People reach into a robot between matches to change its battery. A panel of circuit breakers with bare live studs lies on the floor pan nearby. A cover is needed to keep hands, tools and loose hoses from coming down on it.

- Panel: 96 x 84 mm, 50 mm high, with fixing feet that make it 107 mm long in the 84 mm direction.
- Four 10 mm round supports stand round it, centred on the panel, 120 mm apart along its 96 mm side and 114 mm the other way. Their tops are 112 mm above the pan and tapped M4.
- Leads leave the panel on all sides and need air round them.
- A compressor's head stands 85 mm from the panel's centre, beyond one end of the 96 mm side.
- Someone may lean on the cover with 100 N.
- Only one is required.

The leads must get out on every side, so the cover is a flat roof with no skirts: one laser-cut sheet, 136 x 130 mm, with four 4.5 mm holes on the supports' pattern.

It overhangs the panel's body by 20 mm at the ends and 23 mm at the sides, and covers the feet too. Its edge is 68 mm from the centre, 17 mm short of the compressor's head.

The supports hold it 62 mm above the panel, so a metal sheet cannot be pressed onto the studs. A 100 N push in the middle, taken as a beam over 120 mm, gives 3 N m and about 15 MPa in 3 mm sheet. 5052 is ample for that and needs no paint indoors. The corners are rounded to 4 mm, since hands pass close by.

The part in OpenSCAD (millimetres):

```openscad
// Breaker guard.

$fn = 96;

CLEAR_4 = 4.5;  // clearance hole, M4
SHEET = 3.0;
GUARD_SIZE = [136.0, 130.0];
GUARD_HOLES = [120.0, 114.0];
CORNER_R = 4;

eps = 0.01;

function grid(centre, apart) =
    [for (i = [-1, 1], j = [-1, 1]) centre + [i * apart[0] / 2, j * apart[1] / 2]];

// Round holes, to take out of a sheet profile.
module holes(places, d) {
    for (p = places)
        translate(p) circle(d = d);
}

linear_extrude(SHEET)
    difference() {
        offset(r = CORNER_R) offset(delta = -CORNER_R)
            square(GUARD_SIZE, center = true);
        holes(grid([0, 0], GUARD_HOLES), CLEAR_4);
    }
```
